We need two tyres for the drive wheels of one 9.1 kg robot. It runs indoors on painted floors at 0.3 m/s.

The hub is plastic. Its seat is 58 mm in diameter and 14 mm wide, between two lips of 60 mm. Across the seat run 18 evenly spaced round flutes, 4 mm in diameter, centred 29.5 mm from the axis. They are open through the inner lip and stop at the outer one. The axle should ride about 35 mm above the floor.

A wheel carries 30 N, or 45 N when the robot pitches forward. Normal drive torque peaks at 0.7 N m, but a seized gear can put 1.6 N m through the tyre. It must not creep round the hub, because travel is measured at the axle. It should come off by hand for replacement, so no adhesive.

Without adhesive, friction alone can't be trusted to stop creep, so the tyre grips the flutes with 18 round lugs of its own. Each stands 1.5 mm proud and is 14 mm wide. At 1.6 N m the lugs carry 57 N over 18 x 21 mm², or 0.15 MPa, which is mild for natural rubber of 60 Shore A.

The shape is the same right through its width. For two pieces it is cut from 14 mm sheet, which avoids a mould.

The ring is 70 mm outside and is cut 56 mm inside for the 58 mm seat. This 3.6% stretch holds it down between the lips. Going over the 60 mm lip takes 7%, which can be done by hand. The lugs' circle is cut smaller by the same amount, so that they meet the flutes once stretched.

Stretching pushes the outside out by up to 0.8 mm in radius. Distance per turn therefore has to be calibrated on the finished wheel.

The model, in OpenSCAD:

```openscad
// Tyre.

$fn = 180;

TYRE_D = 70;
HUB_Y = [136, 153];
HUB_SEAT_D = 58;
HUB_RIM = 1.5;
TYRE_W = HUB_Y[1] - HUB_Y[0] - 2 * HUB_RIM;
TYRE_STRETCH = 2;  // cut smaller than its seat, and stretched over the rim
LUGS = 18;  // round lugs inside the tyre, in flutes across its seat
LUG_D = 4;
LUG_H = 1.5;
FLUTE_R = HUB_SEAT_D / 2 - LUG_H + LUG_D / 2;

module tyre() {
    linear_extrude(height = TYRE_W) {
        difference() {
            circle(d = TYRE_D);
            circle(d = HUB_SEAT_D - TYRE_STRETCH);
        }
        for (i = [0 : LUGS - 1])
            rotate(i * 360 / LUGS)
                translate([FLUTE_R - TYRE_STRETCH / 2, 0])
                    circle(d = LUG_D);
    }
}

tyre();
```
